Two of these stand on the lid of a one-pound robot, one outside each lifter arm, and each carries that arm's pivot. That makes 1,200 a year.

Take the lid's top face as datum. The pivot axis is level, runs across the robot and lies 3.7 mm above it. The lid is 1.5 mm plastic with two holes for 6-32 screws from below, 4.75 mm ahead of the axis and 4.75 mm behind it. The arm is 6 mm thick, has a 3.6 mm hole and swings through 112°, close against the block's inner face. Its pivot is put in from the arm's far side.

At the servo's stall the harder-worked block takes 122 N rearwards and 47 N upwards at the arm.

With the screw entering from the arm's side, the block itself has to be the nut, so it needs enough metal for thread in two directions. A 6.35 mm square bar of 6061-T6 gives eight turns of 6-32 each way. It is sawn to 15 mm, drilled and tapped from two sides, and anodised red.

The pivot thread goes right across, 3.7 mm above the lid, which is 0.5 mm above the bar's middle. The two lid threads run up through the full height, 9.5 mm apart. They miss the pivot thread by 4.75 − 3.5 = 1.25 mm, and 1 mm is left at each end.

The load acts about 3.2 mm from the block's face, at the arm's middle. With 131 N in all, the screw bends by 131 × 3.2 = 419 N mm. On its 2.5 mm thread root that is about 270 MPa, easy for an alloy steel screw.

The part in CadQuery (millimetres):

```python
"""Pivot block, drawn about its middle, which lies 3.175 mm above the lid; x forward, z up."""

import cadquery as cq

NO6 = dict(d=3.5, pitch=0.794, core=2.7, clear=3.8)  # 6-32
BLOCK_L, BLOCK_W, BLOCK_PITCH = 15, 6.35, 9.5
PIVOT_UP = 3.7  # above the lid, which the pivot screws' heads clear by 0.4

PIVOT_IN_BLOCK = PIVOT_UP - BLOCK_W / 2  # above its middle

pivot_hole = (
    cq.Workplane("XZ", origin=(0, 0, PIVOT_IN_BLOCK))
    .circle(NO6["d"] / 2)
    .extrude(BLOCK_W, both=True)
)

block = (
    cq.Workplane("XY")
    .box(BLOCK_L, BLOCK_W, BLOCK_W)
    .faces(">Z")
    .workplane()
    .pushPoints([(-BLOCK_PITCH / 2, 0), (BLOCK_PITCH / 2, 0)])
    .hole(NO6["d"])
    .cut(pivot_hole)
)

result = block
```
